One small gearbox drives the wheels, arms and launcher of a toy robot. This part holds its motor and gears. Needed: 500,000 a year.

Origin: the output axis, at the motor's mounting face; z points away from the motor.
- Motor: 20 mm across, with flats 15 mm apart that face the output axis. Its axis is at (0, 9.5). It has a front boss of 6 x 1.6 mm, and must go in without screws.
- Output shaft: 3 mm, running right through, past the motor's flat.
- Two fixed 2 mm gear pins, 14 mm long, at (9.64, 4.75) and (8.94, -5.98). Their lowest gears start at z = 2.2 and 4.7.
- Gears: up to 17.2 mm across, on both pins and on the output axis, ending at z = 12.4.
- A removable flat cover lies at z = 12.5 and steadies the pins' far ends.
- Output torque: up to 0.1 N m.

The part is a tray for the gears with a motor sleeve underneath. Both draw along the shafts, so a plain two-part mould makes it in ABS without slides.

The tray's outline is a belt round the gears with a 1.3 mm wall, which leaves about 0.5 mm at the tooth tips. The floor is 1.6 mm, as deep as the motor's boss.

The pins press into 1.97 mm holes. Posts round them end 0.1 mm below the lowest gears, so these run on a small ring and not on the floor. The seats are only 2.1 and 4.6 mm deep, which serves because the cover holds the other ends.

The sleeve is 7.5 mm long. Six crush ribs bite 0.05 mm into the motor at their roots and take up its tolerance. The output shaft passes 0.5 mm from the motor's flat, where the sleeve's wall would stand, so a 6 mm relief is cut there. Two screw bosses for the cover stand clear of the teeth by at least 0.5 mm.

The model, in build123d:

```python
"""Gearbox case. A tray for the gears, with a sleeve underneath into which the motor is pushed."""

import math
from build123d import *

PLAN = Plane.XY
CUT = Mode.SUBTRACT
KEEP = Mode.INTERSECT
DRAFT = 1
RIB_DRAFT = 0.6
PILOT = 1.9
PILOT_L = 18
BOSS = 4.6
AXLE_RUN = 3.2
MODULE = 0.5
PINION_Z = 10
WHEEL_Z = 33
CENTRES = MODULE * (PINION_Z + WHEEL_Z) / 2
MOTOR_D = 20
MOTOR_FLATS = 15
MOTOR_AT = (0, 9.5)
PIN_A_ANGLE = math.degrees(math.asin(MOTOR_AT[1] / 2 / CENTRES))
PIN_B_ANGLE = PIN_A_ANGLE - 60
PIN_A, PIN_B = [(CENTRES * math.cos(math.radians(a)), CENTRES * math.sin(math.radians(a))) for a in (PIN_A_ANGLE, PIN_B_ANGLE)]
GEARS = [(PIN_A, 2.2), (PIN_B, 4.7), (PIN_A, 7.2)]  # pin and level of the three compound gears
CASE_FLOOR = 1.6
CASE_H = 12.5
CASE_WALL = 1.3
SLEEVE_L = 7.5
GEAR_PIN = 2
CASE_SCREWS = [(-7.7, 13), (19.6, -1)]
CASE_DISCS = [(0, 0, 10.5), (*PIN_B, 10.5), (*CASE_SCREWS[1], 3), (*PIN_A, 10.5), (*MOTOR_AT, 11.5)]


def sin(degrees):
    return math.sin(math.radians(degrees))


def cos(degrees):
    return math.cos(math.radians(degrees))


def tan(degrees):
    return math.tan(math.radians(degrees))


def polar(radius, degrees):
    return radius * cos(degrees), radius * sin(degrees)


def oblong(u0, u1, v0, v1, radius=0):
    return [(u0, v0, radius), (u1, v0, radius), (u1, v1, radius), (u0, v1, radius)]


def centred(u, v, width, height, radius=0):
    return oblong(u - width / 2, u + width / 2, v - height / 2, v + height / 2, radius)


def turning(points):
    """1 if the points run anticlockwise, else -1."""
    return math.copysign(1, sum(p[0] * q[1] - p[1] * q[0] for p, q in zip(points, points[1:] + points[:1])))


def outline(corners, inset=0):
    """A closed wire round corners (u, v, radius), drawn in by inset."""
    corners, ends = corners[:: int(turning(corners))], []
    for before, (u, v, radius), after in zip(corners[-1:] + corners, corners, corners[1:] + corners[:1]):
        a, b = Vector(u - before[0], v - before[1]).normalized(), Vector(after[0] - u, after[1] - v).normalized()
        bend = math.atan2(a.cross(b).Z, a.dot(b))
        corner = Vector(u, v) + Vector(-a.Y - b.Y, a.X + b.X) * (inset / (1 + a.dot(b)))
        reach = max(radius - inset * math.copysign(1, bend), 0.1) * math.tan(abs(bend) / 2) if radius else 0
        ends.append((corner - a * reach, a, corner + b * reach))
    edges = []
    for (start, way, end), following in zip(ends, ends[1:] + ends[:1]):
        if (end - start).length > 1e-6:
            edges.append(Edge.make_tangent_arc(start, way, end))
        edges.append(Edge.make_line(end, following[0]))
    return Wire(edges)


def hull(discs):
    """The corners of a belt laid round discs (u, v, radius)."""
    touched = [max(discs, key=lambda d: d[0] * cos(a + 0.3) + d[1] * sin(a + 0.3) + d[2]) for a in range(360)]
    ring = [d for d, before in zip(touched, touched[-1:] + touched) if d != before]
    normals = [math.degrees(math.atan2(q[1] - p[1], q[0] - p[0]) - math.acos((p[2] - q[2]) / math.dist(p[:2], q[:2]))) for p, q in zip(ring, ring[1:] + ring[:1])]
    corners = []
    for (u, v, radius), first, last in zip(ring, normals[-1:] + normals, normals):
        wrap = (last - first) % 360
        parts = 1 if wrap < 150 else 2
        for k in range(parts):
            du, dv = polar(radius / cos(wrap / parts / 2), first + wrap * (k + 0.5) / parts)
            corners.append((u + du, v + dv, radius - 0.05 * (parts - 1)))
    return corners


def stack(corners, levels, on=PLAN):
    """An outline carried through levels (w, inset): a drafted body with its steps and bevels."""
    return Solid.make_loft([on * outline(corners, inset).translate((0, 0, w)) for w, inset in levels], ruled=True)


def prism(corners, w0, w1, on=PLAN, inset=0, draft=DRAFT):
    """An extrusion that narrows from w0 to w1."""
    return stack(corners, [(w0, inset), (w1, inset + abs(w1 - w0) * tan(draft))], on)


def peg(at, w0, w1, d, on=PLAN, draft=RIB_DRAFT):
    """A round pin or hole, d across at w0, that narrows toward w1."""
    base, length = Plane(on.from_local_coords((*at, w0)), z_dir=on.z_dir * math.copysign(1, w1 - w0)), abs(w1 - w0)
    return Solid.make_cone(d / 2, d / 2 - length * tan(draft), length, base) if draft else Solid.make_cylinder(d / 2, length, base)


def post(at, tip, root, d, on=PLAN):
    return peg(at, tip, root, d, on, -RIB_DRAFT)


def bore(at, w0, w1, d, on=PLAN):
    return peg(at, w0, w1, d, on, 0)


def pilot(at, w0, w1, on=PLAN):
    """The hole in which a screw cuts its thread, from its mouth at w0."""
    return peg(at, w0, w0 + max(-PILOT_L, min(w1 - w0, PILOT_L)), PILOT, on)


body = hull(CASE_DISCS)
with BuildPart() as case:
    add(prism(body, CASE_H, 0, draft=RIB_DRAFT))
    add(prism(body, CASE_H, CASE_FLOOR, inset=CASE_WALL, draft=RIB_DRAFT), mode=CUT)
    add([post(at, CASE_H, 1, BOSS) for at in CASE_SCREWS])
    add([post(at, level - 0.1, 1, 3.8) for at, level in GEARS[:2]])
    with BuildPart() as sleeve:
        add(peg(MOTOR_AT, 0, -SLEEVE_L, MOTOR_D + 2.6))
        add(prism(centred(*MOTOR_AT, 30, MOTOR_FLATS + 2.6), 0, -SLEEVE_L, draft=RIB_DRAFT), mode=KEEP)
        with BuildPart(mode=CUT):
            add(post(MOTOR_AT, 0, -SLEEVE_L, MOTOR_D + 0.2))
            add(prism(centred(*MOTOR_AT, 30, MOTOR_FLATS + 0.2), 0, -SLEEVE_L, draft=-RIB_DRAFT), mode=KEEP)
        add([peg((MOTOR_AT[0] + u, MOTOR_AT[1] + v), 0, 1 - SLEEVE_L, 1.1) for way in (-1, 1) for u, v in ((way * (MOTOR_D / 2 + 0.5), 0), (way * 5, MOTOR_FLATS / 2 + 0.5), (way * 5, -MOTOR_FLATS / 2 - 0.5))])  # crush ribs
        add(post((0, 0), 0, -SLEEVE_L, 6), mode=CUT)
    add([bore(MOTOR_AT, 0, CASE_FLOOR, 6.1), bore((0, 0), 0, CASE_FLOOR, AXLE_RUN)], mode=CUT)
    add([bore(at, 0, level, GEAR_PIN - 0.03) for at, level in GEARS[:2]], mode=CUT)
    add([pilot(at, CASE_H, CASE_FLOOR) for at in CASE_SCREWS], mode=CUT)

result = case.part
```
